Between a servo's output gear and its angle sensor, this small driver must turn the sensor with no lost motion, from -10 to 45 °C. It goes flush into the gear's underside, a recess 6.4 mm round and 1.0 deep with two flats 5.6 apart, and on the same axis receives the sensor's 1.6 mm steel shaft, whose two flats, 1.2 apart, face the same way. The shaft is pushed in at assembly with 40 N at most; the gear's own steel socket takes all side load, so the driver must not touch the shaft's round sides, while its free face rubs on a steel hub, 2.2 mm across, whenever the output is pressed down. One goes into each of 100,000 servos a year.

Lost motion goes only if both fits are tight, and a plain tight slot would grip over the whole flats and need a harder push. So the slot is moulded 1.4 mm wide, clear of the flats, and four ribs of 0.15 mm radius stand in it. They leave 1.12 mm for the 1.2 mm shaft and crush locally as it enters. The force is estimated at 36 N and still has to be tested.

Outside, the flats are 5.7 mm apart, 0.1 over the recess, since they carry the drive. The rim is only 0.02 over, enough to centre it. A 0.2 mm chamfer leads it in.

Across the shaft's round sides the slot measures 1.7 mm, which leaves 0.05 mm a side, so side loads stay in the steel.

Acetal is springy enough to keep its grip and slides well on the hub. The part is one flat injection moulding, 1 mm thick.

The part in CadQuery (millimetres):

```python
"""Drive washer. Tight on the gear's flats, and by crush ribs on the potentiometer's, so that the feedback has no backlash. It clears the shaft's round lands,
which leaves side loads to the steel socket. It is the thrust washer too."""

import cadquery as cq

PLAY = 0.1
BREAK = 0.1
WASHER_D, WASHER_FLATS, WASHER_T = 6.4, 5.6, 1.0  # recess for the drive washer
RIM_PRESS, FLATS_PRESS = 0.02, 0.1  # its interference in the gear, on the rim that centres it and on the flats that drive it
SLOT_FLATS, CRUSH_R, CRUSH_PITCH, CRUSH_PRESS = 1.4, 0.15, 0.75, 0.08  # its slot, with four crush ribs on the flats of the shaft
POT_SHAFT = 1.6
POT_FLATS = 1.2


def flatted(diameter, flats):
    """A disc with two flats that face along X."""
    slab = cq.Workplane("XY").box(flats, 2 * diameter, WASHER_T, centered=(True, True, False))
    return cq.Workplane("XY").circle(diameter / 2).extrude(WASHER_T).intersect(slab)


ribs = (
    cq.Workplane("XY")
    .rarray(POT_FLATS - CRUSH_PRESS + 2 * CRUSH_R, CRUSH_PITCH, 2, 2)
    .circle(CRUSH_R)
    .extrude(WASHER_T)
)

washer = (
    flatted(WASHER_D + RIM_PRESS, WASHER_FLATS + FLATS_PRESS)
    .faces(">Z")
    .edges()
    .chamfer(2 * BREAK)
    .cut(flatted(POT_SHAFT + PLAY, SLOT_FLATS))
    .union(ribs)
)

result = washer
```
